Two racks turn this upright shaft and with it a pneumatic table. Heights are from the lower face of a 12 x 18 x 4 mm bearing; a 30 x 42 x 7 mm bearing stands from 29.5 to 36.5 and locates the shaft. The racks are module 1, 20°, 11 mm wide at the tips, 13 at the pitch lines and 15 at the roots, centred at 11.5, with pitch lines at ±8.5 mm, and push with 254 N each, on a stop both one way, for millions of cycles. The table's neck fills the top 1.7 mm of the large bearing's bore; four M4 screws on a 20 mm circle hold it, and a 3 x 8 mm pin at 45° on that clocks it. With the table at zero, a gap of one rack stands at 0° on that circle and a tooth of the other at 180°. The shaft is lowered between the racks through a 20 mm room, 32.8 mm in its top 1.3 mm, that must breathe, and passes two 4 mm tubes. Tilt may reach 4 N m. Yearly need: 30,000.

Pitch lines 17 mm apart at module 1 give 17 teeth. They are 13 mm wide, like the racks at their pitch lines. I take 42CrMo4, turned, toothed, induction hardened on the teeth and ground on both bearing seats.

The 9 mm hollow passes the tubes and leaves 2.75 mm under the tooth roots. The shaft is thinner than the roots on both sides of the teeth, so a shaper's cutter runs out; a hob would hit the 32 mm collar above. A countersink in each gap points the teeth at the lower end, where they enter the racks.

The upper seat is 30.01 mm, a press fit, with a 32 mm collar beneath the bearing. It stops 0.3 mm short of the table, so the screws clamp the inner ring and not the shaft. The lower journal, 11.99 mm, floats.

At the 13.2 mm neck the racks' 4.3 N m gives about 12 N/mm² of shear. On a stop, their 508 N sideways and the tilt together bend it with up to 4.4 N m, about 25 N/mm². A 2 mm hole there lets the room breathe into the hollow. It triples the bending stress at its edge to about 75 N/mm², which 42CrMo4 bears for millions of cycles.

CAD program (CadQuery, mm):

```python
"""Pinion."""

import math
import cadquery as cq

LEAD_IN = 0.3
BORE_Y = 16
HOLLOW_D = 9
MODULE, TEETH, BACKLASH, PRESSURE_ANGLE = 1, 17, 0.1, 20
FACE_W = 13
ROOT_FILLET = 0.3
TIP_CHAMFER, POINTING_R, POINTING_D = 0.5, 8.8, 2.8  # a countersink in each gap points the teeth where they enter the racks
PITCH_R = MODULE * TEETH / 2
TIP_R = PITCH_R + MODULE
ROOT_R = TIP_R - 2.25 * MODULE
RACK_PITCH = math.pi * MODULE
SMALL_BORE = 12
SMALL_W = 4
SMALL_Y = 4.5
LARGE_BORE = 30
LARGE_Y = 34
RELIEF = 0.3
JOURNAL_D, JOURNAL_L = SMALL_BORE - 0.01, SMALL_W + RELIEF  # it floats in the small bearing; the large one locates the pinion
JOURNAL_SHOULDER_D = 13.5
NECK_D, NECK_FILLET = 13.2, 0.5
COLLAR_D, COLLAR_T = 32, 1
HEAD_D, HEAD_L = LARGE_BORE + 0.01, 5
HOLLOW_MOUTH_D, HOLLOW_MOUTH_L = 9.8, 1.5  # this lead-in widens the hollow inside the journal, at the pinion's lower end
TEETH_FROM = BORE_Y - FACE_W / 2 - SMALL_Y
TEETH_TO = TEETH_FROM + FACE_W
HEAD_FROM = LARGE_Y - SMALL_Y
COLLAR_FROM = HEAD_FROM - COLLAR_T
PINION_L = HEAD_FROM + HEAD_L
BREATHER_D, BREATHER_AT = 2, (TEETH_TO + COLLAR_FROM) / 2
HUB_M = 4
HUB_PCD = 20
HUB_SCREWS = 4
PIN_D, PIN_L, PIN_ANGLE, PIN_OUT = 3, 8, 45, 4  # clocks the table; shut in between two blind holes
PIN_PRESS_D = PIN_D - 0.02


def on_circle(pcd, angles):
    return [(pcd / 2 * math.cos(math.radians(a)), pcd / 2 * math.sin(math.radians(a))) for a in angles]


HUB_HOLES = on_circle(HUB_PCD, [k * 360 / HUB_SCREWS for k in range(HUB_SCREWS)])
PIN_HOLE = on_circle(HUB_PCD, [PIN_ANGLE])[0]
GAP_ANGLES = [(k + 0.5) * 360 / TEETH for k in range(TEETH)]
POINTINGS = on_circle(2 * POINTING_R, GAP_ANGLES)


def tooth_gap():
    """One involute gap of the pinion, centred on +x."""
    pressure = math.radians(PRESSURE_ANGLE)
    base_r = PITCH_R * math.cos(pressure)
    gap = RACK_PITCH / 2 + BACKLASH

    def flank(r):
        roll = math.acos(min(base_r / r, 1))
        angle = gap / (2 * PITCH_R) + math.tan(roll) - roll - math.tan(pressure) + pressure
        return r * math.cos(angle), r * math.sin(angle)

    involute = [flank(base_r + k * MODULE / 3) for k in range(6)]
    mirrored = [(x, -y) for x, y in reversed(involute)]
    root, top = flank(ROOT_R), involute[-1]
    return (
        cq.Workplane("XY", origin=(0, 0, TEETH_FROM))
        .moveTo(*root)
        .lineTo(*involute[0])
        .spline(involute[1:], includeCurrent=True)
        .threePointArc((math.hypot(*top), 0), mirrored[0])
        .spline(mirrored[1:], includeCurrent=True)
        .lineTo(root[0], -root[1])
        .close()
        .extrude(FACE_W)
        .edges("|Z")
        .edges("<X")
        .fillet(ROOT_FILLET)
    )


pinion = (
    cq.Workplane("XZ")
    .polyline([
        (HOLLOW_D / 2, HOLLOW_MOUTH_L), (HOLLOW_MOUTH_D / 2, 0), (JOURNAL_D / 2 - LEAD_IN, 0), (JOURNAL_D / 2, LEAD_IN),
        (JOURNAL_D / 2, JOURNAL_L), (JOURNAL_SHOULDER_D / 2, JOURNAL_L), (JOURNAL_SHOULDER_D / 2, TEETH_FROM),
        (TIP_R - TIP_CHAMFER, TEETH_FROM), (TIP_R, TEETH_FROM + TIP_CHAMFER), (TIP_R, TEETH_TO), (NECK_D / 2, TEETH_TO),
        (NECK_D / 2, COLLAR_FROM), (COLLAR_D / 2, COLLAR_FROM), (COLLAR_D / 2, HEAD_FROM), (HEAD_D / 2, HEAD_FROM),
        (HEAD_D / 2, PINION_L - LEAD_IN), (HEAD_D / 2 - LEAD_IN, PINION_L), (HOLLOW_D / 2, PINION_L)])
    .close()
    .revolve(360, (0, 0, 0), (0, 1, 0))
    .edges()
    .filter(lambda e: e.geomType() == "CIRCLE" and math.isclose(e.radius(), NECK_D / 2))
    .fillet(NECK_FILLET)
)

gap = tooth_gap()
for angle in GAP_ANGLES:
    pinion = pinion.cut(gap.rotate((0, 0, 0), (0, 0, 1), angle))

pointing = cq.Solid.makeCone(POINTING_D / 2, 0, POINTING_D / 2)
pinion = pinion.cut(
    cq.Workplane("XY", origin=(0, 0, TEETH_FROM)).pushPoints(POINTINGS).eachpoint(lambda loc: pointing.moved(loc))
)

# The gear room breathes into the hollow centre
pinion = pinion.cut(
    cq.Workplane("YZ", origin=(NECK_D / 2, 0, BREATHER_AT)).circle(BREATHER_D / 2).extrude(-NECK_D / 2)
)

head = cq.Workplane("XY", origin=(0, 0, PINION_L))
pinion = pinion.cut(head.pushPoints(HUB_HOLES).circle(HUB_M / 2).extrude(-(HEAD_L + COLLAR_T), combine=False))
pinion = pinion.cut(head.pushPoints([PIN_HOLE]).circle(PIN_PRESS_D / 2).extrude(-(PIN_L - PIN_OUT), combine=False))

result = pinion
```
